- One distance post for two places in a serving robot. Eight hold the caster and sensor plates above the bottom plate; four hold the head's bearing housing above its base plate.
- In both places the faces it separates are 46 mm apart, and they must stay parallel.
- An M5 screw enters each end on the axis, by 7 to 12 mm depending on the place.
- Worst load: 130 N of pull, when one rear caster carries the whole rear load through one post.
- Nothing else stands within 6.5 mm of the axis.
- Indoors, with damp floors nearby.
- 1,200 a year.

One length serves both places, so 1,200 identical pieces justify a single lathe set-up. I saw them from 12 mm free-cutting steel bar, face both ends to 46 mm, and tap them.

The load hardly matters: 130 N on the 93 mm² beside the thread is 1.4 MPa. The diameter comes from the thread and the seat. It leaves 3.5 mm of wall round M5 and a flat face 11 mm across inside the chamfer, which keeps the plates square. It also stays inside the 6.5 mm of free radius.

The threads are 13 mm deep, one more than the longest screw needs. Their core holes run three pitches further for the tap's lead. About 13 mm of solid steel remains between them. The 0.5 mm chamfers keep burrs off the seats, and zinc plating protects against damp.

CAD program (OpenSCAD, mm):

```openscad
// Post.

$fn = 96;

POST_D = 12;
POST_L = 46;
POST_THREAD = 13;
PITCH = [[3, 0.5], [4, 0.7], [5, 0.8], [6, 1]];
POINT = tan(59);
eps = 0.01;

function core_depth(m, depth) = depth + 3 * lookup(m, PITCH);

// Blind thread down from the origin, drilled three pitches deeper.
module tapped(m, depth) {
    core = m - lookup(m, PITCH);
    drilled = core_depth(m, depth);
    rotate_extrude()
        polygon([
            [0, eps],
            [0, -drilled - core / 2 / POINT],
            [core / 2, -drilled],
            [core / 2, -depth],
            [m / 2, -depth],
            [m / 2, eps]
        ]);
}

// Half a section about Z, as (diameter, z).
module turned(points) {
    rotate_extrude()
        polygon([for (p = points) [p[0] / 2, p[1]]]);
}

// A round piece from z = length down to 0, chamfered at both ends.
function pin_outline(d, length, edge = 0.5) = [
    [d - 2 * edge, length],
    [d, length - edge],
    [d, edge],
    [d - 2 * edge, 0]
];

difference() {
    turned(concat([[0, POST_L]], pin_outline(POST_D, POST_L), [[0, 0]]));
    translate([0, 0, POST_L]) tapped(5, POST_THREAD);
    rotate([180, 0, 0]) tapped(5, POST_THREAD);
}
```
